We need the push button for a desk robot's chest, which switches the robot on and off. Depths are in mm forward of the body's centre plane.

The button slides in a fixed ring with a 19.5 bore, whose face is at 39.1 and whose back is at 32.4. Two teeth, 10.8 high, run 1.8 further back from the ring at left and right. The button must stop against the ring's back when released, and must not turn.

Behind it a switch has its 3 mm plunger at 32.2. It closes after 0.7 of travel, pushes back with 2 N, and must never be pressed more than 1 mm. The face of its board, at 28.2, may serve as a stop. Assume a 30 N thumb.

In the middle of the front sits a small clear ring, 5.7 outside, 3.7 inside, with its back at 37. It must be lit by LEDs on the board. Yearly need: 3,000.

A 30 N thumb must not crush the switch, so two pegs hang beside the central post and land on the board after 0.85 mm. Their ends are 1.6 mm in diameter, so each sees 15 N / 2.0 mm² = 7.5 MPa, or up to twice that if the thumb presses on one side. The post itself rests on the plunger. The pegs are 7.35 mm long. At 7.2 mm they would land just at the switch's limit of 1 mm, with nothing left for moulding tolerance or for the give of the plastic under the thumb, so some switches would be pressed too far. Now they land 0.15 past the point where the switch closes and 0.15 short of its limit. A peg that bears the whole thumb gives 15 MPa x 7.35 mm / 2,300 MPa = 0.05 mm, which leaves 0.1 for moulding tolerance and the bending of the front.

The button is moulded in polycarbonate, tough enough for the thin lugs, and painted. It is 19.1 mm in diameter with a 1.2 mm skirt. Four lugs, 1.4 mm thick, reach out behind the ring and stop the button on its way forward. The ring's teeth pass between them, which keeps it from turning.

The front is dished by about 0.7 mm, so a finger finds the middle. A groove there seats the clear ring, and six 1 mm holes under it let the light through. The button enters from inside the body, so the lugs need not flex.

The part in FreeCAD (millimetres):

```python
"""Chest button."""

import math
import FreeCAD as App
import Part
from FreeCAD import Vector

DRAFT = 0.6
CHEST_Y = -39
BUTTON_D = 19.1
LENS_D = 5.7
BUTTON_BOARD = (37, 26, 1.2)
BUTTON_BOARD_Y = -27
SWITCH_H = 4
BUTTON_TRAVEL = 0.85  # until the pegs land; the switch closes after 0.7 and must not be pressed more than 1
BOTH = (1, -1)


def slope(length, angle=DRAFT):
    return abs(length) * math.tan(math.radians(angle))


def polar(r, angle):
    return r * math.cos(math.radians(angle)), r * math.sin(math.radians(angle))


def studs(z, spots, d, length):
    """Drafted round bosses, down from z; d at the far end."""
    root = d + 2 * slope(length)
    return [Part.makeCone(d / 2, root / 2, length, Vector(x, y, z - length)) for x, y in spots]


def holes(z, spots, d, depth):
    return [Part.makeCylinder(d / 2, depth, Vector(x, y, z - depth)) for x, y in spots]


GUIDE_BACK = 32.4  # the back of the fixed ring; z is toward the viewer, from the body's centre plane
BUTTON_BACK = -BUTTON_BOARD_Y + BUTTON_BOARD[2] + SWITCH_H  # where its post bears on the switch
LENS_Z0, LENS_Z1 = -CHEST_Y - 2, -CHEST_Y - 0.7
BUTTON_LUG = (6.5, 11)  # the tips of its four lugs

r, front = BUTTON_D / 2, -CHEST_Y - 0.1
dish = Part.Arc(Vector(LENS_D / 2, 0, LENS_Z1 - 0.1), Vector(6, 0, LENS_Z1 + 0.1), Vector(r - 0.9, 0, front)).toShape()
outline = Part.makePolygon([Vector(x, 0, z) for x, z in (
    (r - 0.9, front), (r - 0.1, front - 0.3), (r, GUIDE_BACK), (r - 1.2, GUIDE_BACK), (r - 1.3, LENS_Z0 - 0.6),
    (4.2, LENS_Z0 - 0.6), (3.8, LENS_Z0 - 1.1), (1.7, LENS_Z0 - 1.1), (1.6, BUTTON_BACK), (0, BUTTON_BACK), (0, LENS_Z1 - 0.1),
    (LENS_D / 2 - 1.05, LENS_Z1 - 0.1), (LENS_D / 2 - 1.05, LENS_Z0), (LENS_D / 2 + 0.05, LENS_Z0),
    (LENS_D / 2 + 0.05, LENS_Z1 - 0.2), (LENS_D / 2, LENS_Z1 - 0.1))])
profile = Part.Face(Part.Wire([dish] + outline.Edges))
button = profile.revolve(Vector(0, 0, 0), Vector(0, 0, 1), 360)

button = button.cut(holes(LENS_Z0, [polar(LENS_D / 2 - 0.5, 60 * k) for k in range(6)], 1, 2))  # light for the small ring; any one takes its gate's vestige
pegs = studs(LENS_Z0 - 0.6, [(s * 6.8, 0) for s in BOTH], 1.6, LENS_Z0 - 0.6 - BUTTON_BACK + SWITCH_H - BUTTON_TRAVEL)  # pegs that land on the board

# lugs behind the fixed ring; they reach past it, and one carries the gate
lug_z = GUIDE_BACK - 1.4
inside = [
    Part.makeBox(BUTTON_D, 11.8, 1.4, Vector(-r, -11.8 / 2, lug_z)),
    Part.makeCylinder(r - 1.2, 1.4, Vector(0, 0, lug_z)),
]
lugs = []
for s in BOTH:
    bar = Part.makeBox(2.4, 2 * BUTTON_LUG[1], 1.4, Vector(s * BUTTON_LUG[0] - 1.2, -BUTTON_LUG[1], lug_z))
    lugs += bar.cut(inside).Solids

result = button.multiFuse(pegs + lugs).removeSplitter()
Part.show(result)
```
